The rectifier of a brushless alternator turns with the shaft at 1,500 rpm, and each of its three phases needs a conductor that joins two diodes to one incoming lead. The diodes' terminal pins are 4 mm in diameter, stand 4 mm above 8 mm shoulders and are 132 mm apart; the lead, 6 mm² and carrying 49 A, comes up from below between them, and the three pairs lie side by side at 34 mm pitch, the middle one across the shaft's axis. A fixed cover is 11 mm above the shoulders, and 300 alternators a year take 900 of these conductors.

The link has to carry 49 A and hold its shape while it spins. I laser-cut it from 1.5 mm copper as a flat strip, 144 x 12 mm, and tin it so that pins and lead solder readily. It needs no bend, because all the shoulders lie in one plane.

Beside a hole 7.8 x 1.5 = 11.7 mm² is left, so even the whole phase current gives only 49 / 11.7 = 4.2 A/mm².

An outer link weighs 23 g and runs 34 mm off the axis: 0.023 x 157² x 0.034 = 19 N outward. The strip's 12 mm width faces that pull, so bending is 19 x 132 / 8 / 36 = 9 MPa.

The 4.2 mm holes leave 0.1 mm round each pin for solder, and 2.5 mm of pin stands above the strip for the fillet. Neighbouring links are 22 mm apart.

The model, in CadQuery:

```python
"""Diode link."""

import cadquery as cq

DIODE_X = 66
LINK_W = 12
LINK_T = 1.5
w = 2 * DIODE_X + LINK_W
h = LINK_W
t = LINK_T
holes = [(side * DIODE_X, 0) for side in (-1, 1)]
d = 4.2
r = 3

result = (
    cq.Workplane("XY")
    .box(w, h, t, centered=(True, True, False))
    .edges("|Z")
    .fillet(r)
    .faces(">Z")
    .workplane(origin=(0, 0, t))
    .pushPoints(holes)
    .hole(d)
)
```
